Hoses on our painting robot run in a flat bundle, six wide and two deep, each 8 mm across. We need the body of the clamp that grips them, at four places on the arm. The datum is the middle of the bundle's width.

Underneath is a flat steel bracket with two M6 clearance holes, 37 mm either side of the datum. On top, a flat 3 mm steel cap closes the clamp; the two M6 screws pass through cap, body and bracket into nuts. The hoses must stay gripped when those two screws are out, so that a bundle can be moved with its clamps on. They pull with up to 100 N along their length and must not be crushed. Paint mist, thinner. That makes 1,600 a year.

Two layers of hose are 16 mm high, so I make the channel 15.4 mm deep: the cap squeezes each hose by 0.3 mm, which grips without closing the bore. Whether that holds 100 N has to be tested. The channel is 49 mm wide for six hoses side by side.

The body is 44 mm long, to spread the grip, and 86 mm wide. That leaves a cheek of 18.5 mm on each side, with a 6.6 mm hole for the through screw. Each cheek also has two M4 threads, 10 mm deep, at 36 mm from the middle and 15 mm either way along the hoses. They hold the cap on their own when the long screws are out.

The floor is 8.8 mm thick. An open channel is easily milled from above, out of aluminium that thinner doesn't attack. Tumbling takes the sharp edges off, which would cut the hoses.

CAD program (CadQuery, mm):

```python
"""Clamp saddle."""

import cadquery as cq

PITCH = {3: 0.5, 4: 0.7, 5: 0.8, 6: 1, 8: 1.25, 10: 1.5, 12: 1.75, 16: 2, 20: 2.5}
CLEARANCE = {3: 3.4, 4: 4.5, 5: 5.5, 6: 6.6, 8: 9, 10: 11, 12: 13.5, 16: 17.5, 20: 22}
CLAMP_L, CLAMP_W, CLAMP_WINDOW, CLAMP_FLOOR, CLAMP_BOLTS = 44, 86, (49, 15.4), 8.8, 74  # each hose is squeezed by 0.3
CAP_SCREWS = (30, 72)
CLAMP_UNDER = CLAMP_WINDOW[1] / 2 + CLAMP_FLOOR

CLAMP_HOLES = [(0, CLAMP_BOLTS / 2), (0, -CLAMP_BOLTS / 2)]


def tap(body, size, depth):
    """Blind tapped holes at the cap screws, drilled three pitches deeper."""
    pitch = PITCH[size]
    return (
        body.rarray(*CAP_SCREWS, 2, 2)
        .hole(size, depth)
        .rarray(*CAP_SCREWS, 2, 2)
        .hole(round(size - pitch + 0.01, 1), depth + 3 * pitch)
    )


top = CLAMP_WINDOW[1] / 2
saddle = (
    cq.Workplane("XY", origin=(0, 0, -CLAMP_UNDER))
    .box(CLAMP_L, CLAMP_W, CLAMP_UNDER + top, centered=(True, True, False))
    .edges("|Z")
    .fillet(3)
    .cut(cq.Workplane("XY").box(CLAMP_L, *CLAMP_WINDOW))
    .copyWorkplane(cq.Workplane("XY", origin=(0, 0, top)))
    .pushPoints(CLAMP_HOLES)
    .hole(CLEARANCE[6])
)
saddle = tap(saddle, 4, 10)

result = saddle
```
